The rear wall of a vacuum oven's chamber closes a welded stainless box, 421 × 351 mm outside, with 28 mm outer corners and walls 3 mm thick. It lies on the box's rear edge and must be leak-tight.

From the wall's centre, seen from the front, x to the right and y up, these pass through it, leak-tight:
- pump tube, 12 mm outside, at (−89, −124)
- nitrogen tube, 6 mm, at (91, 156)
- gauge tube, 6 mm, at (−89, 127)
- temperature probe's boss, 12 mm spigot, at (0, −5.4)

Two level stiffening bars, 40 mm wide, are welded outside at y 58 and −58.

At full vacuum the atmosphere presses on the wall with 0.415 × 0.345 × 101,300 = 14,500 N, about 2,500 times in ten years. The chamber works at up to 200 °C, with water and ethanol vapour inside, and is wiped with alcohol. Neither paint nor zinc is allowed. Build rate: 1,000 a year.

With two bars behind it, this wall can be a flat plate. The widest free strip lies between a bar and the chamber's roof or floor: 172.5 − 78 = 94.5 mm. Held along both edges, a 3 mm plate sees 0.101 × 94.5² / (2 × 3²) = 50 MPa there. The same thickness as the box's walls also makes the corner weld even.

I choose stainless 304, the box's own material, which welds to it directly and withstands the vapours bare. The plate is laser cut and passivated with the finished chamber.

Its outline, 421 × 351 mm with 28 mm corners, is that of the box, so it lies on the box's whole rear edge and needs no fitting before welding.

The four holes are 0.1 mm larger than tubes and spigot: 12.1 mm for pump tube and boss, 6.1 mm for the two small tubes. Gaps that narrow are easily welded tight. All four lie clear of the bars.

The part in build123d (millimetres):

```python
"""Chamber back."""

from build123d import *

WIDTH = 710
HEIGHT = 500
BASE_Z = 68  # the oven's underside, above the bench
MID_Z = BASE_Z + HEIGHT / 2
COLUMN_W = 142
VALVE_Z = 194
VENT_Z = 445
DOOR_GAP = 6
DOOR_W = WIDTH - COLUMN_W - DOOR_GAP
DOOR_X = WIDTH - DOOR_W / 2  # the middle of door, window and chamber
CHAMBER_W = 415
CHAMBER_H = 345
CHAMBER_R = 25
WALL = 3
OUTER_W, OUTER_H = CHAMBER_W + 2 * WALL, CHAMBER_H + 2 * WALL
SHELF_COUNT = 10
SHELF_PITCH = 25.4
SHELF_Z = 214
SHOE_T = 6
PROBE_BOSS_SPIGOT = 12
BIG_TUBE = 12
SMALL_TUBE = 6
WELD_PLAY = 0.05
VACUUM_STUB, GAS_STUB, GAUGE_STUB = (340, VALVE_Z), (520, 474), (340, VENT_Z)  # x from the oven's left side, z up from the bench; moved to the wall's centre below
STUB_TUBES = [(VACUUM_STUB, BIG_TUBE), (GAS_STUB, SMALL_TUBE), (GAUGE_STUB, SMALL_TUBE)]
CUT = Mode.SUBTRACT
SHELF_ZS = [SHELF_Z + k * SHELF_PITCH for k in range(SHELF_COUNT)]
SHELF_PROBE_Z = SHELF_ZS[SHELF_COUNT // 2 - 1] - SHOE_T / 2


def plate(w, h, t, r=2, holes=(), d=0):
    """A flat blank on z = 0 with round corners, and holes of one size."""
    with BuildPart() as blank:
        with BuildSketch():
            RectangleRounded(w, h, r)
            if holes:
                with Locations(*holes):
                    Circle(d / 2, mode=CUT)
        extrude(amount=t)
    return blank.part


with BuildPart() as back:
    add(plate(OUTER_W, OUTER_H, WALL, CHAMBER_R + WALL))
    with BuildSketch(), Locations((-DOOR_X, -MID_Z)):
        for place, d in STUB_TUBES:
            with Locations(place):
                Circle(d / 2 + WELD_PLAY)
        with Locations((DOOR_X, SHELF_PROBE_Z)):
            Circle(PROBE_BOSS_SPIGOT / 2 + WELD_PLAY)
    extrude(amount=WALL, mode=CUT)

result = back.part
```
